A toy robot's two thighs must swing in opposite directions, and springs must bring them back to the middle. We need the lever between them.

Take its upright pivot axis as the datum: x sideways, y back, z up, in mm. Half-round bearings of 3.75 mm bore and 1.4 mm width sit at z ±5.5. Each thigh has a slot 3.9 wide in y, from z −2.4 to 2.9, in a wall between x 33 and 34.8 on its side. The slots move 2.7 mm forward and back, so the lever turns ±4.6°. Before it reaches a slot, each arm passes the pelvis's side wall, between x 30.5 and 32.3, through an opening 9.8 mm wide in y and at least 4.7 mm high.

Two springs, 4 mm inside and 6 mm outside, press on it at x +21, one from the front and one from behind. At full swing their difference is 34 N. A cover lies at y 6, from x −17.5 to +26. The joint runs greased and makes one or two strokes a second. Quantity: 100,000 a year.

Small swings in plain greased bearings suit acetal, which slides well and lets pivot, arms and pins be one moulding.

The pivot is a 3.6 mm pin, 14 mm long, that spans both bearings. The tips are 3.7 mm round bars out to x ±36.2, so they stay in the slots through the whole swing, and their ends are chamfered to find the slots at assembly. Short pegs on both faces at x 21 centre the springs.

Bending decides the section. The springs' 34 N at 21 mm is shared by tips at 34 mm, so each carries 34 × 21 / 68 = 10.5 N, which makes 357 N mm at the pivot. A plain plate 3.8 mm thick and 8.8 mm high would see 17 MPa. A fin 2.2 mm thick on each face brings that down to 11 MPa and makes the middle over three times as stiff. The tips, whose size the slots fix, then see the most, about 15 MPa where they leave the plate.

The fins stand out to 4.2 mm, and the cover sets that limit. Turned by 4.6°, they reach 5.63 mm at the cover's edge, 0.37 mm short of its face. Fins of 4.5 mm would make the middle four times as stiff as the plain plate, but would stop only 0.07 mm short. That is too little: the pivot has 0.15 mm of play in its bearings, the springs push it toward the cover in just that position, and mouldings vary by about 0.1 mm, so some levers would rub. The 0.37 mm covers both.

The model, in CadQuery:

```python
"""Rocker."""

import cadquery as cq


def twin(points):
    """A symmetric outline from its right half."""
    return [*points, *((-x, y) for x, y in points[::-1])]


DRAFT = 1.0
LEAD_IN = 0.4  # chamfer of the tips' ends
ROCKER_ARM = 34
ROCKER_SPRING_X = 21
ROCKER_PIVOT, ROCKER_TIP, ROCKER_FIN = 3.6, 3.7, (2.2, 4.2)  # the fins' thickness, and how far they stand out: they must clear the cover at full swing


def make_rocker():
    """A fin on each face keeps it from bending between its tips and its springs."""
    outline = twin([(4, 4.4), (12, 3), (26, 3), (27, 1.9), (27, -1.9), (26, -3), (12, -3), (4, -4.4)])
    end, (thick, high) = ROCKER_ARM + 2.2, ROCKER_FIN

    profile = (
        cq.Sketch()
        .polygon([*outline, outline[0]])
        .vertices()
        .filter(lambda v: round(abs(v.X), 3) in (4, 26))
        .fillet(1)
        .reset()
        .vertices()
        .filter(lambda v: round(abs(v.X), 3) == 12)
        .fillet(10)
        .reset()
    )
    body = cq.Workplane("XZ").placeSketch(profile).extrude(1.9, both=True, taper=DRAFT)

    left, right = -24, ROCKER_SPRING_X - 4
    fin_profile = cq.Sketch().rect(right - left, thick).vertices().fillet(1).reset()
    fin = (
        cq.Workplane("XZ", origin=((left + right) / 2, -1.9, 0))
        .placeSketch(fin_profile)
        .extrude(high - 1.9, taper=DRAFT)
    )

    tips = (
        cq.Workplane("YZ")
        .circle(ROCKER_TIP / 2)
        .extrude(end, both=True)
        .faces("<X or >X")
        .edges()
        .chamfer(LEAD_IN)
    )
    pivot = cq.Workplane("XY").circle(ROCKER_PIVOT / 2).extrude(7, both=True)
    peg = cq.Workplane("XZ", origin=(ROCKER_SPRING_X, -1, 0)).circle(3.7 / 2).extrude(4, taper=3)

    return (
        body
        .union(fin)
        .union(fin.mirror("XZ"))
        .union(tips)
        .union(pivot)
        .union(peg)
        .union(peg.mirror("XZ"))
    )


result = make_rocker()
```
